On the drive end of a servo motor's shaft, one ring does two jobs: a rubber oil seal runs on it, and it keeps the front ball bearing from creeping along the shaft.

Distances are from the step where the 22 mm shaft end grows:
- 0 to 15.5 mm: ground seat, 24.04 mm across.
- 15.5 to 16 mm: a cone up to the 25 mm bearing seat.
- 16 mm: face of the bearing's inner ring, 33.6 mm outside.
- Seal lip: for a 30 mm track, touching at about 7 mm. The seal is pushed on last, from the shaft's end.

The shaft turns at up to 3,000 rpm with dust and coolant outside. The axial load is 98 N either way in service; parcel drops can bring over 1 kN. No nut or ring groove fits here. Yearly need: 50,000.

The lip rubs at π × 0.03 × 50 = 4.7 m/s with grit about, so the track must be hard and ground. I make the sleeve from 100Cr6 tube: turned, hardened, then ground in the bore and on the track. A soft shaft can then stay soft.

It is 30 outside and 16 long, to fill the space from the step to the bearing. The bore is 24.00 on a 24.04 seat. That presses with about 62 MPa, and at a friction of 0.12 it takes some 8 kN to shift. The wall of 3 sees about 280 MPa of hoop stress, and about 300 toward the outer end, where the lead-in thins it, which hardened bearing steel carries easily.

The outer end has a lead-in 1.25 high over 3 long, which brings the end down to 27.5 across, and both its edges are rounded to 1. A slim one, 0.5 over 1, would be too little. It leaves the end 29 across, while the free lip of a seal for a 30 track is about that size or smaller, so the lip can catch on the edge and be cut. The lip, at 7, still runs on the full track, which begins at about 3.2. The bore's inner end has a 1 mm chamfer. It clears the shaft's cone, so the sleeve's face really meets the bearing, and it guides the sleeve on when pressed.

The model, in CadQuery:

```python
"""Seal sleeve. The hardened track of the oil seal; it holds the front bearing against the shaft's shoulder."""

import cadquery as cq

CAST_R = 1
LEAD_IN = 0.5  # on seats and spigots
FRONT_BEARING_Z = 11
SHAFT_STEP = -5
SLEEVE_D, SLEEVE_L = 30, FRONT_BEARING_Z - SHAFT_STEP
SLEEVE_BORE = 24
SEAL_LEAD_IN = (1.25, 3)  # height and length: the end is smaller than the seal's free lip


def sleeve_profiles():
    """(radius, z) along the outside, with a lead-in for the seal's lip, and along the bore."""
    outside, bore, c, (high, long) = SLEEVE_D / 2, SLEEVE_BORE / 2, 2 * LEAD_IN, SEAL_LEAD_IN
    return [(outside - high, 0), (outside, long), (outside, SLEEVE_L)], [(bore, 0), (bore, SLEEVE_L - c), (bore + c, SLEEVE_L)]


outside, bore = sleeve_profiles()
sleeve = (
    cq.Workplane("XZ")
    .polyline(outside + bore[::-1])
    .close()
    .revolve(360, (0, 0, 0), (0, 1, 0))
    .faces("%CONE")
    .faces("<Z")
    .edges("%CIRCLE")
    .fillet(CAST_R)  # both edges of the seal's lead-in are rounded
)

result = sleeve
```
